- The only static seal between the two halves of a pool robot's motor housing; 30,000 a year.
- It follows a closed T-shaped line, symmetric about x = 0, with corners in mm at (±106.5, 101.8), (±106.5, 162.2), (±37, 162.2) and (±37, 279.5). Bend radii on the line: 6 at (±37, 162.2), 2.4 elsewhere.
- Lower half: a flat-floored groove 4 mm wide.
- Upper half: a tongue 2.2 mm wide, which stops 3.1 mm above the groove's floor when the screws are tight.
- Chlorinated water outside at up to 3 m depth, electronics inside. Dealers may open the joint.

A cord cut to length would leave a joint, and a joint is where a seal like this leaks. So the gasket is pressed as one endless ring, already in the shape of the T, and it drops into the groove without being stretched round corners. EPDM stands chlorinated water.

The fitted height is 3.1 mm. I make the ring 4 mm high, a squeeze of 22 per cent, which leaves something in hand for warp between screws.

Rubber changes shape but not volume, so the width must leave room. At 2.6 mm the section is about 10.5 mm² in a space of 4 × 3.1 = 12.4 mm², 85 per cent full. It is also wider than the tongue, by 0.2 mm a side, so the tongue bears on rubber across its full width where the ring lies in the middle of the groove. The ring has 0.7 mm of play to each side, though. Where it lies against a wall, about 1.7 mm of the tongue's 2.2 mm meets it: still an unbroken band at the same squeeze, and enough against the 0.3 bar at 3 m.

The sides swell by 0.03 mm at half height, where the mould parts, so both halves release. Top and bottom are the same, and it can't be laid in upside down.

The model, in FreeCAD:

```python
"""Gasket."""

import math
import FreeCAD as App
import Part
from FreeCAD import Vector

WHEELBASE = 264
MOTOR_Y = WHEELBASE / 2
GASKET_HIGH = 4
SEAL_LINE = [(106.5, MOTOR_Y - 30.2, 2.4), (106.5, MOTOR_Y + 30.2, 2.4), (37, MOTOR_Y + 30.2, 6), (37, 279.5, 2.4)]


def both(half):
    """A closed outline from its right half."""
    return [*half, *[(-x, y, r) for x, y, r in half[::-1]]]


def outline(corners, z, grow=0.0):
    """A closed wire at height z through counterclockwise corners (x, y, radius), moved outward by grow."""
    points = [Vector(x, y, z) for x, y, r in corners]
    bends = []
    for k, corner in enumerate(corners):
        a = (points[k] - points[k - 1]).normalize()
        b = (points[(k + 1) % len(points)] - points[k]).normalize()
        p = points[k] + Vector(a.y + b.y, -a.x - b.x, 0) * (grow / (1 + a.dot(b)))
        turn = math.atan2(a.cross(b).z, a.dot(b))
        r = corner[2] + math.copysign(1, turn) * grow
        run = r * math.tan(abs(turn) / 2)
        middle = p + (b - a).normalize() * (r / math.cos(turn / 2) - r)
        bends.append((p - a * run, middle, p + b * run))
    edges = []
    for bend, following in zip(bends, bends[1:] + bends[:1]):
        edges.append(Part.Arc(*bend).toShape())
        edges.append(Part.LineSegment(bend[-1], following[0]).toShape())
    return Part.Wire(edges)


def tapered(corners, z0, z1, grow0, grow1):
    """A drafted prism from z0 to z1; its outline grows by grow0 and grow1 at the two ends."""
    return Part.makeLoft([outline(corners, z0, grow0), outline(corners, z1, grow1)], True, True)


def seal_band(half, z0, z1, grow):
    """A band along the seal line, half wide to each side at z0 and wider by grow at z1."""
    line = both(SEAL_LINE)
    return tapered(line, z0, z1, half, half + grow).cut(tapered(line, z0, z1, -half, -half - grow))


lower = seal_band(1.3, 0, GASKET_HIGH / 2, 0.03)
upper = seal_band(1.3, GASKET_HIGH, GASKET_HIGH / 2, 0.03)
gasket = lower.fuse(upper).removeSplitter()

result = gasket
Part.show(result)
```
